- Bearing for one finger of a small robot's gripper, which swings through about 35 degrees at every bite.
- Datum: the flat seat that it stands on.
- An M2 screw runs up its axis, from a thread in the seat to a 4 mm head, and clamps it.
- The finger is plastic, 5 mm thick, with a reamed 4.0 mm hole that has 0.3 mm chamfers. It must turn freely with the screw tight, and must not lift off.
- The finger's tip is 68 mm from the axis and may droop by 1 mm at most.
- Worst side load 22 N, at the middle of the finger's thickness.
- Indoors, dry, without regular oiling.
- 20 a year.

A screw tightened straight on to the finger would jam it, so the bush takes the clamping and the finger turns round it.

- **Length:** the body is 5.3 mm long for a 5 mm finger, which leaves 0.3 mm of end play however tight the screw is.
- **Diameter:** 3.95 mm in a 4.0 mm hole. Between its chamfers the hole bears on 4.4 mm, so the tip can droop by 0.05 / 4.4 x 68 = 0.8 mm.
- **Flange:** 5.5 mm across and 0.6 thick, it reaches past the hole's chamfer and keeps the finger down.
- **Bore:** 2.2 mm clears the M2 screw and leaves a wall of about 0.9 mm.
- **Load:** 22 N / (3.95 x 4.4) = 1.3 MPa, light for plastic on brass without oil. To keep the bush from tilting, the screw needs 22 x 2.65 / 1.8 = 32 N of clamping, which an M2 gives easily.
- **Process:** brass C360 cuts cleanly. The bush is turned, drilled and parted off in one chucking, so bore and outside run true. A 0.2 mm chamfer leads it into the finger.

The part in OpenSCAD (millimetres):

```openscad
// Pivot bush.

$fn = 96;

eps = 0.01;

finger_t = 5;
bush_d = 3.95;
bush_bore = 2.2;
bush_flange_d = 5.5;
bush_flange_t = 0.6;
bush_play = 0.15;
bush_l = finger_t + 2 * bush_play;
bush_chamfer = 0.2;

module bush() {
    rotate_extrude()
        polygon([
            [bush_bore / 2, 0],
            [bush_d / 2 - bush_chamfer, 0],
            [bush_d / 2, bush_chamfer],
            [bush_d / 2, bush_l],
            [bush_flange_d / 2, bush_l],
            [bush_flange_d / 2, bush_l + bush_flange_t],
            [bush_bore / 2, bush_l + bush_flange_t]
        ]);
}

bush();
```
